Under a drive's circuit board, clipped live leads end 5.7 mm above an earthed metal plate, and this part is the second defence between them over x 8 to 96, y 18 to 96, measured from the front left corner of the 104 x 154 mm plate. Two power devices must touch the plate directly, a 44.4 x 22 mm module centred at (77, 69.7) and a 30 x 20 mm bridge centred at (27.5, 33.6), as must hexagon spacers, 5 mm across flats, at (9.75, 12.2), (94.25, 12.2), (52, 46.5), (15.5, 52.8), (19.8, 80.6) and (6, 102). A live fuse under the board, at (29.5, 66.2), hangs to 3.8 mm above the plate. The devices' own live leads leave their cases only 2.85 mm (module) and 2.45 mm (bridge) above the plate's face, so grooves 1.5 mm deep in the plate run under them and 2 mm in under the cases, and keep them over 3 mm from bare metal; the sheet hangs over these grooves as far as its openings for the devices. It lies in a dry cabinet on a plate that reaches 90 °C, and 20,000 are needed a year.

Polyester film 0.25 mm thick insulates at this temperature and takes almost nothing from the air gap. It is die-cut with adhesive on its back, so it needs no fixings.

The sheet covers x 4 to 100 and y 16 to 98. These front and rear edges pass just clear of the spacers at y 12.2 and 102, which saves three holes. The three spacers inside the outline get 7 mm holes; their corners measure 5.8 mm, so there is 0.6 mm all round for placing by hand.

The bridge has a closed window with a 0.5 mm gap. The same window round the module would leave a strip only 0.3 mm wide at the right edge, which would tear, so that opening runs out to the edge as a bay. Inner corners are rounded 1 mm against tearing.

CAD program (FreeCAD, mm):

```python
"""Insulating sheet."""

import FreeCAD as App
import Part
from FreeCAD import Vector

PLATE_W = 104
HOLD_DOWNS = [(15.5, 52.8), (19.8, 80.6)]  # two of the spacers, which also hold the board down
SUPPORTS = [(44, 8), (65, 8), (6, 102), (98, 129), (52, 46.5), *HOLD_DOWNS]  # hexagon spacers that the board rests on; only those inside the outline need holes
MODULE_AT = (77, 69.7)
MODULE_L = 44.4
MODULE_W = 22
BRIDGE_AT = (27.5, 34.6)
BRIDGE_L = 30
BRIDGE_W = 20
BRIDGE_OFFSET = -1
SHEET_W, SHEET_FRONT, SHEET_REAR, SHEET_T, SHEET_GAP = 96, 16, 98, 0.25, 0.5
SHEET_R, SHEET_WINDOW_R, SHEET_HOLE_D = 3, 1, 7
SHEET_HOLES = [(x, y) for x, y in SUPPORTS if SHEET_FRONT < y < SHEET_REAR]


def centred_box(x, y, length, width):
    return Part.makeBox(length, width, SHEET_T, Vector(x - length / 2, y - width / 2, 0))


def upright_edges(shape):
    return [e for e in shape.Edges if e.BoundBox.ZLength > SHEET_T / 2]


sheet = centred_box(PLATE_W / 2, (SHEET_FRONT + SHEET_REAR) / 2, SHEET_W, SHEET_REAR - SHEET_FRONT)
sheet = sheet.makeFillet(SHEET_R, upright_edges(sheet))

# the module's window is open to the right edge
sheet = sheet.cut(centred_box(MODULE_AT[0] + MODULE_L / 2, MODULE_AT[1],
                              2 * (MODULE_L + SHEET_GAP), MODULE_W + 2 * SHEET_GAP))
corners = [e for e in upright_edges(sheet) if abs(e.CenterOfMass.y - MODULE_AT[1]) < MODULE_W]
sheet = sheet.makeFillet(SHEET_WINDOW_R, corners)

bridge = centred_box(BRIDGE_AT[0], BRIDGE_AT[1] + BRIDGE_OFFSET,
                     BRIDGE_L + 2 * SHEET_GAP, BRIDGE_W + 2 * SHEET_GAP)
sheet = sheet.cut(bridge.makeFillet(SHEET_WINDOW_R, upright_edges(bridge)))

for x, y in SHEET_HOLES:
    sheet = sheet.cut(Part.makeCylinder(SHEET_HOLE_D / 2, SHEET_T, Vector(x, y, 0)))

result = sheet
Part.show(result)
```
